A mixer's motor stands upright in a closed steel pedestal, fan downward, and breathes through the tub's floor. Warm air leaves through two windows in the same floor. Please design the piece that keeps the fan from drawing the warm air back in.

The datum is the floor's top, on the motor's axis. The fresh-air hole is 170 mm in diameter; the windows start at a radius of 104 mm. The flat underside of the fan's cowl, 190 mm in diameter, hangs 40 mm above the floor. The motor is lowered in from above and lifted out for service, so the joint with the cowl has to close by itself. We'll buy an edge seal to suit your part: its bulb stands 6 mm above the edge and wants 1.5 mm of squeeze.

The flow is 100 m³/h. There is no load beyond the seal's. The air is damp and dusty. 300 a year.

The job is a short round wall between the hole and the windows. Steel tube isn't stocked at 180 mm outside, the nearest being 177.8 mm, and 300 rings a year use only about 11 m, too little for a special size. So the ring is rolled from 3 mm strip, 35.5 mm wide and 556 mm long, and butt-welded, with the seam ground flush where the seal's jaws grip. It is S235, which welds to the floor and is painted with it.

The height follows from the seal: 40 mm less the 6 mm bulb, plus 1.5 mm of squeeze, is 35.5 mm. The motor's own weight closes the joint as it comes down.

The outside diameter is 180 mm. That puts the whole edge, with the seal's lips, under the 190 mm cowl and leaves 14 mm to the windows for the weld. A 3 mm wall gives the seal's jaws a firm edge to grip, and 174 mm inside stands 2 mm back from the hole all round, so the collar doesn't narrow the air's way.

The part in CadQuery (millimetres):

```python
"""Fan collar."""

import cadquery as cq


def round_tube(d, wall, length):
    return cq.Workplane("XY").circle(d / 2).circle(d / 2 - wall).extrude(length)


FLOOR_Z = 605
FAN_COWL_Z, FAN_COLLAR, COWL_SEAL = 645, (180, 3), (6, 1.5)  # diameter and wall; the height of the seal's bulb, and its squeeze
COLLAR_TOP = FAN_COWL_Z - COWL_SEAL[0] + COWL_SEAL[1]

result = round_tube(*FAN_COLLAR, COLLAR_TOP - FLOOR_Z)
```
